The computer and its helpers sit in the nose of a driverless van, on the front wall of the cargo box. Design the carrier between them and the wall. Datum: its centre on the wall's face, x across, y up.

- Wall: 1 mm aluminium on foam, not to be pierced. Four M5 studs stand at (±402, ±170), on bases 28 mm across and 1.2 mm thick.
- Nose shell: 99 mm from the wall.
- Computer: 4.2 kg, 260 mm wide, 70 mm thick, two M5 threads at (170 ± 45, 55).
- Network switch: 0.5 kg, threads at (−170 ± 45, −120).
- Modem: 0.35 kg, threads at (170 ± 45, −150).
- Circuit board: four holes at (−170 ± 64, 90 ± 39).
- Units are screwed on from behind, before mounting.
- Braking: 0.6 g forward, without touching the shell.
- 300 a year.

Screws from behind need room for their heads, so the carrier must stand off the wall. One sheet bent into a low hat does this with a single spacer, at mid-span. It is 2 mm 5052, laser-cut with four bends.

The raised flat is 764 × 420 mm, with 14 mm behind it for 5 mm screw heads. Feet 40 mm wide run down both sides and lie on the stud bases, 1.2 mm off the wall. Holes of 5.5 mm take studs and unit screws, and four of 4.2 mm take pressed standoffs for the board.

The computer's face ends at 16 + 70 = 86 mm, which leaves 13 mm to the shell. The weak point is bending fore and aft. Held only by its feet, as a simple beam across 760 mm, the sheet gives about 12 mm per g under the computer's own weight, and some 18 mm with the other units and the sheet itself. So 0.6 g takes about 11 of those 13 mm, and the computer tilts as well, by some 0.034 rad. That brings its inner edge, 130 mm from its middle, another 4 mm forward. At 15 mm it strikes the shell, 2 mm too far. The bolted feet stiffen the sheet, but a thin skin on foam is no sure clamp.

The sheet therefore has a fifth 5.5 mm hole, at (0, 55), to hold its middle. The wall's designer is asked to bond an M5 × 25 stud there, on the same 28 mm base, and a 12.8 mm spacer goes between that base and the sheet. Without this stud the part misses the braking need. At 0.6 g it is pulled with some 30 N, which is 0.05 N/mm² on its glue. With the span halved, the same sum gives about 2 mm at 0.6 g, tilt included, and leaves 11 mm to the shell. A shake test must still settle it.

The part in build123d (millimetres):

```python
"""Electronics deck."""

import math
from build123d import *

DECK = (760, 420)
DECK_RISE = 16
DECK_T = 2
STUD_BASE = 1.2
DECK_FEET = [(x, y) for x in (-402, 402) for y in (-170, 170)]
DECK_MIDDLE = (0, 55)  # a stud with a spacer holds the sheet here, against braking
COMPUTER_Y, SWITCH_AT, MODEM_AT, BOARD_AT, UNIT_SCREW = 170, (-170, -120), (170, -150), (-170, 90), 45
BOARD_HOLES = [(x, y) for x in (-64, 64) for y in (-39, 39)]
ADD = Mode.ADD
CUT = Mode.SUBTRACT


def sin(degrees):
    return math.sin(math.radians(degrees))


def tan(degrees):
    return math.tan(math.radians(degrees))


def joined(arcs):
    """The face inside a round of corners (one point) and arcs (three points), with straight lines between them."""
    edges = []
    for arc, after in zip(arcs, arcs[1:] + arcs[:1]):
        if len(arc) == 3:
            edges.append(Edge.make_three_point_arc(*arc))
        if (Vector(after[0]) - Vector(arc[-1])).length > 1e-6:
            edges.append(Edge.make_line(arc[-1], after[0]))
    face = Face(Wire(edges))
    return face if face.normal_at().Z > 0 else -face


def outline(*corners):
    """A face through corners (x, y); a third number is that corner's radius."""
    points, arcs = [Vector(c[0], c[1]) for c in corners], []
    for k, (corner, p) in enumerate(zip(corners, points)):
        if len(corner) < 3 or not corner[2]:
            arcs.append([p])
            continue
        a, b = (points[k - 1] - p).normalized(), (points[(k + 1) % len(points)] - p).normalized()
        half = a.get_angle(b) / 2
        reach = corner[2] / tan(half)
        arcs.append([p + a * reach, p + (a + b).normalized() * (corner[2] / sin(half) - corner[2]), p + b * reach])
    return joined(arcs)


def disc(d, x=0, y=0):
    return Face(Wire.make_circle(d / 2, Plane((x, y, 0))))


def inset(corners, by):
    """The corners of an anticlockwise outline, with every side moved inward."""
    out = []
    for before, corner, after in zip(corners[-1:] + corners[:-1], corners, corners[1:] + corners[:1]):
        p = Vector(corner[:2])
        a, b = (Vector(0, 0, 1).cross(d.normalized()) for d in (p - Vector(before[:2]), Vector(after[:2]) - p))
        q = p + (a + b) * (by / (1 + a.dot(b)))
        out.append((q.X, q.Y, *[r - by for r in corner[2:]]))
    return out


def strip(t, *path, r=None):
    """The section of sheet bent along a path, with the metal on its left and inside radii r, or of one thickness."""
    r = r or t
    other = inset([*path, (1e4, 1e4)], t)[:-1]
    for k, j in ((0, 1), (-1, -2)):
        along = (Vector(path[j]) - Vector(path[k])).normalized() * (1 if k == 0 else -1)
        other[k] = (path[k][0] - along.Y * t, path[k][1] + along.X * t)
    left = [None, *[(Vector(b) - Vector(a)).cross(Vector(c) - Vector(b)).Z > 0 for a, b, c in zip(path, path[1:], path[2:])], None]
    near = [(*p, {None: 0, True: r + t, False: r}[turn]) for p, turn in zip(path, left)]
    far = [(*p, {None: 0, True: r, False: r + t}[turn]) for p, turn in zip(other, left)]
    return outline(*near, *far[::-1])


def across(axis, at):
    """The sketch plane across an axis: (y, z) for x, (x, z) for y, (x, y) for z."""
    return {"x": Plane.YZ.offset(at), "y": Plane.XZ.offset(-at), "z": Plane.XY.offset(at)}[axis]


def slab(face, axis, a, b, mode=ADD):
    """Extrudes a sketch along an axis from a to b."""
    extrude(across(axis, a) * face, amount=b - a, dir={"x": (1, 0, 0), "y": (0, 1, 0), "z": (0, 0, 1)}[axis], mode=mode)


def rod(d, axis, a, b, *centres, mode=ADD):
    for centre in centres or [(0, 0)]:
        slab(disc(d, *centre), axis, a, b, mode)


def holes(d, axis, a, b, *centres):
    rod(d, axis, a, b, *centres, mode=CUT)


DECK_UNITS = [(COMPUTER_Y, 55), SWITCH_AT, MODEM_AT]
DECK_SCREWS = [(x + s * UNIT_SCREW, y) for x, y in DECK_UNITS for s in (-1, 1)]
DECK_STANDOFFS = [(BOARD_AT[0] + x, BOARD_AT[1] + y) for x, y in BOARD_HOLES]

half, top = DECK[0] / 2, DECK_RISE - DECK_T
with BuildPart() as deck:
    slab(strip(DECK_T, (-half - 40, STUD_BASE), (-half, STUD_BASE), (-half, top), (half, top), (half, STUD_BASE), (half + 40, STUD_BASE)), "y", -DECK[1] / 2, DECK[1] / 2)
    holes(5.5, "z", 0, DECK_RISE, *DECK_SCREWS, *DECK_FEET, DECK_MIDDLE)
    holes(4.2, "z", top, DECK_RISE, *DECK_STANDOFFS)

result = deck.part
```
